Each end of a suspension spring in an indoor robot needs a seat that centres it and keeps it from walking off while one end tilts by up to 12 degrees. The spring has closed ends, 30 mm outside and 24.4 mm inside, and presses with 100 to 145 N; the seat sits on a metal face with an M4 thread on the spring's axis. The upper face is flat throughout; the lower one is bent sheet, and on one side its flat ends 12 mm from that axis. The nearest obstacles are the edge of a steel lip beside the upper seat, 18 mm from the axis, and a screw head beside the lower one, 19 mm from it. With two springs a robot and 1,500 robots a year, 6,000 seats are needed.

The shape is round throughout, so it is turned from aluminium bar, drilled and parted off. The load is small and aluminium cuts fast, which matters at 6,000 a year. The same piece serves both ends of the spring.

A flange 34 mm across and 3 mm thick carries the whole width of the wire and stays 1 mm clear of the lip and 2 mm clear of the screw head. On the lower face it overhangs the flat by up to 5 mm; even all 145 N at the wire's outer edge, 3 mm beyond the flat, would stress it to only 12 MPa. A spigot of 23.5 mm enters the spring with 0.9 mm of play. It is straight for 5 mm, nearly two turns of the 2.8 mm wire, so the closed end cannot climb out. The last 4 mm taper to 19.5 mm. That guides the spring on during assembly and keeps the spigot off the working coils when the spring leans.

One M4 screw through a 4.5 mm bore holds the seat down. The seat is 12 mm high, so a standard 16 mm screw leaves 4 mm for the thread below.

The model, in FreeCAD:

```python
"""Spring seat."""

import FreeCAD as App
import Part
from FreeCAD import Vector

CLEAR = {2: 2.4, 3: 3.4, 4: 4.5, 5: 5.5, 6: 6.6}  # ISO 273 clearance holes
SEAT_D, SEAT_T, SEAT_H, SEAT_SPIGOT = 34, 3, 12, 23.5


def outline(points):
    """A closed polygon in the XZ plane."""
    corners = [Vector(x, 0, z) for x, z in points]
    return Part.Face(Part.makePolygon(corners + corners[:1]))


profile = outline([
    (CLEAR[4] / 2, 0),
    (SEAT_D / 2, 0),
    (SEAT_D / 2, SEAT_T),
    (SEAT_SPIGOT / 2, SEAT_T),
    (SEAT_SPIGOT / 2, SEAT_H - 4),
    (SEAT_SPIGOT / 2 - 2, SEAT_H),
    (CLEAR[4] / 2, SEAT_H),
])
seat = profile.revolve(Vector(0, 0, 0), Vector(0, 0, 1), 360)

result = seat
Part.show(result)
```
